Left half of a floating cradle for a quadcopter's camera and video transmitter. Datum in mm: floor z = 0, craft's middle x = 0, nose to -y; positions are (y, z).

- Camera: side at x = 10. Pivot screw at (-62, 20.6), second screw 16 above it; tilts 30° nose up. Its back is up to 6 behind the screws.
- Transmitter: 13 thick, centred on x = 0, M2 holes at (-43, 20) and (-17.5, 20). It needs air.
- Cross spacers: ends at x = 7.9, M2 at (-49.6, 21) and (-11.2, 33).
- Side damper at (-31.6, 38.4): its ball fills x = 9.4 to 12.4. Floor damper at x 4, y -50.7: ball top z = 15.7. Both have necks 3 across, 1.5 long, and heads 1 thick.
- Cage wall at x = 12.4, with windows round the heads of the camera's screws: never touch it.
- Hood's tab, inside that wall: y = -58 to -39.4, from z = 39.4 up, inward to x = 11, and to x = 9.4 at its boss (y = -54.2 to -48.8); it slides 1.2 either way.
- Behind: main plate from y = -12.5, z = 23.5 to 26; cage's bridge from y = -10.8, z = 40.4 up.

A crash puts 11 N on the cradle.

The cheek must be stiff, light and shaped in three directions, so it is moulded in glass-filled nylon. The wall is 1.5 throughout, which is also what the dampers' necks take.

Camera and transmitter differ in width, so the wall steps inward from x = 10 to 7.9 behind the camera. The step leans by 30°, along the camera's back at full tilt; an upright one would meet the camera's corner. The front half's outer face is at x = 11.5 and keeps 0.9 from the cage.

The second camera screw runs in an arc slot of radius 16 over 30°. Two bosses, 1.3 high, hold the transmitter at x = 6.6, clear of the damper's 1 mm head and with 0.1 of play. Three slanted slots let air past it.

At the bottom, a tab 6.6 wide turns inward at z = 15.7 and stands on the floor damper.

The model, in CadQuery:

```python
"""Left cheek."""

import math
import cadquery as cq

M2_CLEAR = 2.2
FRAME_IN = 12.4
FRAME_LOW = 12.7
LOUVRE_GAP = 4
LOUVRE_LOW = 18
SIDE_DAMPER = (-31.6, 38.4)
DAMPER = dict(ball=3, neck_d=3, neck=1.5)
FLOOR_DAMPER = (4, -50.7)
CHEEK_T, CAMERA_X, CHEEK_JOG = 1.5, 10, (-55.1, -53)
VTX_X = FRAME_IN - DAMPER["ball"] - CHEEK_T
CHEEK_LOW, CHEEK_CHIN = FRAME_LOW + DAMPER["ball"], 16.7
TAB_X, TAB_W = 0.9, 6.6
TAB_FRONT = FLOOR_DAMPER[1] - TAB_W / 2
CHEEK = [(-72.3, CHEEK_CHIN, 1), (-72.6, 24, 1), (-69.5, 30, 1), (-69, 42, 1), (-65.5, 42, 1), (-62.5, 38.9, 1), (-57, 38.6, 1), (-50, 37.1, 1), (-42, 38.5, 1), (-38, 42.6, 1), (-15, 42.6, 1), (-8.6, 37, 1), (-8.6, 29, 1),
         (-14.6, 27.5, 1), (-14.6, CHEEK_LOW, 1), (TAB_FRONT, CHEEK_LOW), (TAB_FRONT, 17.7, 1), (-52.2, 20, 1), (-52.2, 22.5, 1), (-50.8, 27.5, 1), (-56, 30.2, 1), (-66, 31.4, 1), (-67, 26.5, 1), (-62.3, 25.2, 1),
         (-58.6, 22.2, 1), (-58.6, 19, 1), (-60.5, CHEEK_CHIN, 1)]
CAMERA_PIVOT, CAMERA_ARC, CAMERA_TILT = (-62, 20.6), 16, 30
VTX_SCREWS, VTX_PITCH, VTX_BOSS = (-30.25, LOUVRE_LOW + LOUVRE_GAP / 2), 25.5, (4.6, 1.3)
CHEEK_SLOTS = [((y, 23.5), (y + 3, 31.5), 4) for y in (-38, -31, -24)]
SPACERS = [(-49.6, 21), (-11.2, 33)]


def flank(x):
    return cq.Workplane("YZ", origin=(x, 0, 0))


def cheek_profile():
    """The cheek seen from the side; a third number rounds that corner."""
    rounded = [p for p in CHEEK if len(p) > 2]

    def is_rounded(edge):
        c = edge.Center()
        return any(math.hypot(c.y - p[0], c.z - p[1]) < 0.01 for p in rounded)

    return (
        flank(0)
        .polyline([p[:2] for p in CHEEK])
        .close()
        .extrude(FRAME_IN)
        .edges("|X")
        .filter(is_rounded)
        .fillet(1)
    )


def slot(start, end, width):
    dy, dz = end[0] - start[0], end[1] - start[1]
    return (
        flank(0)
        .center((start[0] + end[0]) / 2, (start[1] + end[1]) / 2)
        .slot2D(math.hypot(dy, dz) + width, width, math.degrees(math.atan2(dz, dy)))
        .extrude(FRAME_IN)
    )


def cheek_plan(thick):
    """Seen from above: the cheek steps in from the camera's width to the transmitter's."""
    inner = [(CAMERA_X, -120), (CAMERA_X, CHEEK_JOG[0]), (VTX_X, CHEEK_JOG[1]), (VTX_X, 40)]
    return inner + [(x + thick, y + 0.7 * thick / CHEEK_T) for x, y in reversed(inner)]


def behind_camera(plan):
    """A plan at the pivot's height, drawn up and down along the camera's back at full tilt."""
    lean = math.radians(CAMERA_TILT)
    reach = cq.Vector(0, math.sin(lean), math.cos(lean)) * 50
    points = [cq.Vector(x, y, CAMERA_PIVOT[1]) - reach for x, y in plan]
    outline = cq.Wire.makePolygon(points, close=True)
    return cq.Workplane(obj=cq.Solid.extrudeLinear(outline, [], reach * 2))


def tilt_slot(x, width):
    def at(radius, angle):
        a = math.radians(angle)
        return CAMERA_PIVOT[0] + radius * math.cos(a), CAMERA_PIVOT[1] + radius * math.sin(a)

    near, far = CAMERA_ARC - width / 2, CAMERA_ARC + width / 2
    start, end = 90 - CAMERA_TILT, 90
    middle = (start + end) / 2
    return (
        flank(x)
        .moveTo(*at(far, start))
        .threePointArc(at(far, middle), at(far, end))
        .tangentArcPoint(at(near, end), relative=False)
        .threePointArc(at(near, middle), at(near, start))
        .tangentArcPoint(at(far, start), relative=False)
        .close()
    )


def make_left_cheek():
    outer = CAMERA_X + CHEEK_T
    side = cheek_profile()
    for start, end, width in CHEEK_SLOTS:
        side = side.cut(slot(start, end, width))
    side = side.cut(flank(0).pushPoints([CAMERA_PIVOT, *SPACERS]).circle(M2_CLEAR / 2).extrude(FRAME_IN))
    side = side.cut(flank(0).pushPoints([SIDE_DAMPER]).circle(DAMPER["neck_d"] / 2).extrude(FRAME_IN))
    cheek = behind_camera(cheek_plan(CHEEK_T)).intersect(side)
    cheek = cheek.cut(tilt_slot(outer, M2_CLEAR).extrude(-CHEEK_T))

    # bosses hold the transmitter clear of the dampers' heads
    for y in (VTX_SCREWS[0] - VTX_PITCH / 2, VTX_SCREWS[0] + VTX_PITCH / 2):
        boss = cq.Solid.makeCone(
            VTX_BOSS[0] / 2 - 0.05,
            VTX_BOSS[0] / 2,
            VTX_BOSS[1],
            pnt=cq.Vector(VTX_X - VTX_BOSS[1], y, VTX_SCREWS[1]),
            dir=cq.Vector(1, 0, 0),
        )
        screw = flank(VTX_X).center(y, VTX_SCREWS[1]).circle(M2_CLEAR / 2).extrude(CHEEK_T + 0.5, both=True)
        cheek = cheek.union(cq.Workplane(obj=boss)).cut(screw)

    # the tab that stands on a damper
    tab_plane = cq.Plane(
        origin=(VTX_X, FLOOR_DAMPER[1], CHEEK_LOW + DAMPER["neck"] / 2),
        xDir=(0, 1, 0),
        normal=(-1, 0, 0),
    )
    tab = cq.Workplane(tab_plane).rect(TAB_W, DAMPER["neck"]).extrude(VTX_X - TAB_X, taper=0.5)
    neck = (
        cq.Workplane("XY", origin=(*FLOOR_DAMPER, CHEEK_LOW))
        .circle(DAMPER["neck_d"] / 2)
        .extrude(DAMPER["neck"])
    )
    return cheek.union(tab).cut(neck)


result = make_left_cheek()
```
